Six of these are wanted a year, two for each machine. As a pair they carry the mounting plate of an air cylinder in front of a welded bed. The cylinder's axis is the datum. The bed's top lies 25 mm below it, and its front edge is 53 mm behind the plate. The plate is 72 mm wide, centred on the axis. Between the arms a lug 40 mm wide moves to and fro. Behind, a raised pad begins 100 mm from the plate; on the right another fills the bed beyond 36 mm from the axis. A moving bar passes 62 mm above the bed. The cylinder pushes and pulls with up to 754 N along its axis and weighs 0.9 kg. Oil and chips fall here.

Each arm takes half of the 754 N and has to bridge the 53 mm from the bed's edge to the plate. A plain length of 40 × 8 mm S235 flat bar, standing on edge, does that with nothing but saw cuts.

The arm is 98 mm long, so 45 mm of it lies on the bed for the welds, and its end stays 2 mm short of the pad behind. Its outer face is flush with the side of the plate. That leaves 8 mm between arm and moving lug, and it just touches the pad on the right.

The force acts 25 mm above the bed, so the welds of each arm take 377 × 25 = 9.4 N m there. The arm's own section has its middle only 5 mm below the force, and sees 377 × 5 = 1.9 N m. On edge, it has 8 × 40² / 6 = 2130 mm³ and 8 × 40 = 320 mm², so bending gives 0.9 MPa and the straight pull 1.2 MPa, together about 2 MPa. The plate bends a little between the arms and adds a few MPa sideways; S235 yields at 235 MPa. The 40 mm height also covers the cylinder's axis and stays 22 mm below the bar that passes overhead.

The part in build123d (millimetres):

```python
"""Cylinder arm."""

from typing import NamedTuple
from build123d import *

RIGHT = (1, 0, 0)
BACK = (0, 1, 0)
FRONT = (0, -1, 0)
SINKING = (Align.CENTER, Align.CENTER, Align.MAX)
G18, G14, G38 = 9.73, 13.16, 16.66  # pipe threads ISO 228, outside diameters
PITCH = {3: 0.5, 4: 0.7, 5: 0.8, 6: 1, 8: 1.25, 10: 1.5, 12: 1.75, G18: 0.907, G14: 1.337, G38: 1.337}
CLEARANCE = {3: 3.4, 4: 4.5, 5: 5.5, 6: 6.6, 8: 9, 10: 11}
COUNTERBORE = {4: 8, 5: 10, 6: 11, 8: 15}


def aim(point, way, side=None):
    """A place whose z axis points that way, and whose x axis points to that side."""
    side = side or (BACK if abs(Vector(way).X) > 0.9 else RIGHT)
    return Plane(origin=point, x_dir=side, z_dir=way).location


class Room(NamedTuple):
    """The space that a prismatic piece fills. Its lower front left corner is the piece's origin."""
    x0: float
    x1: float
    y0: float
    y1: float
    z0: float
    z1: float

    at = property(lambda s: Pos(s.x0, s.y0, s.z0))
    size = property(lambda s: (s.x1 - s.x0, s.y1 - s.y0, s.z1 - s.z0))
    x = property(lambda s: (s.x0 + s.x1) / 2)
    y = property(lambda s: (s.y0 + s.y1) / 2)
    z = property(lambda s: (s.z0 + s.z1) / 2)

    def datum(self):
        """Lets features be placed by the machine's coordinates."""
        return Locations((-self.x0, -self.y0, -self.z0))

    def plan(self):
        """Sketch plane on the underside, in the machine's x and y; it extrudes upward."""
        return Plane(origin=(-self.x0, -self.y0, 0))

    def face(self):
        """Sketch plane on the back, in the machine's x and z; it extrudes to the front."""
        return Plane(origin=(-self.x0, self.y1 - self.y0, -self.z0), x_dir=RIGHT, z_dir=FRONT)

    def end(self):
        """Sketch plane on the left end, in the machine's y and z; it extrudes to the right."""
        return Plane(origin=(0, -self.y0, -self.z0), x_dir=BACK, z_dir=RIGHT)


BED = Room(227, 535, 45, 328, 888, 900)
CROSS_X, CROSS_Z = 455, 925  # axis of the cylinder
CYLINDER_PLATE = Room(CROSS_X - 36, CROSS_X + 36, -20, -8, CROSS_Z - 32, CROSS_Z + 32)
CYLINDER_ARM = Room(CYLINDER_PLATE.x0, CYLINDER_PLATE.x0 + 8, CYLINDER_PLATE.y1, 90, BED.z1, BED.z1 + 40)


def block(room, r=0, mode=Mode.ADD):
    """The room as a solid or a pocket, its upright edges rounded by r."""
    with BuildPart(mode=Mode.PRIVATE) as box:
        Box(*room.size, align=Align.MIN)
        if r:
            fillet(box.edges().filter_by(Axis.Z), r)
    add(room.at * box.part, mode=mode)


def hole(d, points, way, depth):
    """Holes into a face that looks that way."""
    with Locations(*[aim(p, way) for p in points]):
        Cylinder(d / 2, depth, align=SINKING, mode=Mode.SUBTRACT)


def tapped(d, points, way, depth, pitch=None):
    """Threads of that depth, drilled two pitches deeper."""
    pitch = pitch or PITCH[d]
    hole(d, points, way, depth)
    hole(round(20 * (d - pitch) + 0.01) / 20, points, way, depth + 2 * pitch)


def clear(*sets):
    """Clearance holes and counterbores for these screws."""
    for s in sets:
        hole(CLEARANCE[s.d], s.seats, s.way, s.length)
        if s.sunk:
            hole(COUNTERBORE[s.d], s.seats, tuple(-v for v in s.way), s.sunk)


def tap(*sets):
    """Threads for these screws."""
    for s in sets:
        tapped(s.d, s.seats, s.way, s.length + 2 * PITCH[s.d])


room = CYLINDER_ARM
through = ()
into = ()

with BuildPart() as piece, room.datum():
    block(room)
    clear(*through)
    tap(*into)

result = piece.part
```
